- Houses a resolver board at the rear of a robot's base, and shields it from dust and a plasma arc's electrical noise.
- Datum: the centre of its seat on a steel frame; x lengthwise, z away from the frame.
- The frame has four M4 threads on 100 × 56, and a hole at x = 50 for an M32 cable gland that clamps through both walls.
- Board: 104 × 84, centred at x = −16, on M3 standoffs 10 high at 94 × 74.
- An M25 panel socket faces −x. Its flange is 37 across, and inside it has a nut 30 across flats.
- A flat lid with a gasket closes the side away from the frame.
- The next box begins 72 from the centre line.
- Quantity: 300 a year.

A closed metal shell with thick corners for threads is a natural casting. At 300 a year I choose sand-cast A356, milled on seat, rim and socket face. It measures 170 × 100 × 79.

The outside has 1.5° of draft and widens toward the lid. The walls are 6.5 at the rim and about 4.5 at the 7 mm floor. Inside, 87 of width leaves the board 1.5 on each side. Four 14 mm corner pillars carry the lid's M4 threads, and the rim between them gives the gasket an unbroken face.

The socket's axis is 54 above the frame, so its nut passes 18 over the board. A milled spot face, 39 across, gives its seal a flat seat and leaves a 3.5 mm wall for the nut to clamp. The floor has the gland's hole, four screw holes and four M3 threads for the standoffs.

The part in CadQuery (millimetres):

```python
"""Signal box."""

import cadquery as cq


def grid(along, across, middle=(0, 0)):
    return [(middle[0] + i * along / 2, middle[1] + j * across / 2) for i, j in ((1, 1), (-1, 1), (-1, -1), (1, -1))]


DRAFT = 1.5
PITCH = {3: 0.5, 4: 0.7, 5: 0.8, 6: 1, 8: 1.25, 10: 1.5, 12: 1.75, 16: 2, 20: 2.5}
CLEAR = {3: 3.4, 4: 4.5, 5: 5.5, 6: 6.6, 8: 9, 10: 11, 12: 13.5, 16: 17.5, 20: 22}
BOX_LONG = 170
BOX_WIDE = 100
BOX_HIGH = 79
BOX_FLOOR = 7
BOX_WALL = 6.5
BOX_POST = 14
BOX_STOCK = 2
BOX_SCREWS, LID_SCREWS = grid(100, 56), grid(BOX_LONG - BOX_POST, BOX_WIDE - BOX_POST)
GLAND = 32
GLAND_AT = (50, 0)
SIGNAL_INLET, INLET_SEAT = (25, 54), -82
BOARD_AT = -16
BOARD_POSTS = grid(94, 74, (BOARD_AT, 0))


def tap_drill(thread):
    return round(thread - PITCH[thread] + 0.01, 1)


def tapped(thread, top, deep):
    """A blind thread, sunk from the top, ends in its drill's hole."""
    r, core, end = thread / 2, tap_drill(thread) / 2, deep + 2 * PITCH[thread]
    profile = [(0, 0), (r, 0), (r, deep), (core, deep), (core, end), (0, end + 0.6 * core)]
    return (
        cq.Workplane("XZ")
        .polyline([(radius, top - z) for radius, z in profile])
        .close()
        .revolve(360, (0, 0), (0, 1))
        .val()
    )


def box_form():
    top = cq.Plane((0, 0, BOX_HIGH + BOX_STOCK), (1, 0, 0), (0, 0, -1))
    return (
        cq.Workplane(top)
        .placeSketch(cq.Sketch().rect(BOX_LONG, BOX_WIDE).vertices().fillet(6))
        .extrude(BOX_HIGH + 2 * BOX_STOCK, taper=DRAFT)
    )


def box_core():
    """The room inside, with a post left standing in each corner."""

    def room(x_wall, y_wall):
        return (
            cq.Workplane("XY", origin=(0, 0, BOX_FLOOR))
            .rect(BOX_LONG - 2 * x_wall, BOX_WIDE - 2 * y_wall)
            .extrude(BOX_HIGH + BOX_STOCK - BOX_FLOOR)
            .edges("|Z")
            .fillet(2)
        )

    x, y = BOX_LONG / 2 - BOX_POST + 1, BOX_WIDE / 2 - BOX_POST + 1
    return (
        room(BOX_WALL, BOX_POST)
        .union(room(BOX_POST, BOX_WALL))
        .edges("|Z")
        .edges(cq.selectors.BoxSelector((-x, -y, 0), (x, y, BOX_HIGH)))
        .fillet(3)
        .faces("<Z")
        .edges()
        .fillet(1.5)
    )


thread, up = SIGNAL_INLET

box = (
    box_form()
    .cut(box_core())
    .intersect(cq.Workplane("XY").box(2 * BOX_LONG, 2 * BOX_WIDE, BOX_HIGH, centered=(True, True, False)))
)

# lid screws
lid_thread = tapped(4, BOX_HIGH, 10)
box = box.cut(cq.Workplane("XY").pushPoints(LID_SCREWS).eachpoint(lambda loc: lid_thread.moved(loc)))

# gland, fixing holes and board posts in the floor
box = box.cut(cq.Workplane("XY").pushPoints([GLAND_AT]).circle((GLAND + 0.4) / 2).extrude(BOX_FLOOR + 1))
box = box.cut(cq.Workplane("XY").pushPoints(BOX_SCREWS).circle(CLEAR[4] / 2).extrude(BOX_FLOOR))
box = box.cut(cq.Workplane("XY").pushPoints(BOARD_POSTS).circle(3 / 2).extrude(BOX_FLOOR))

# inlet seat and socket
end = cq.Workplane("YZ", origin=(-BOX_LONG / 2, 0, up))
box = box.cut(end.circle((thread + 14) / 2).extrude(INLET_SEAT + BOX_LONG / 2))
box = box.cut(end.circle((thread + 0.4) / 2).extrude(BOX_WALL + 1))

result = box
```
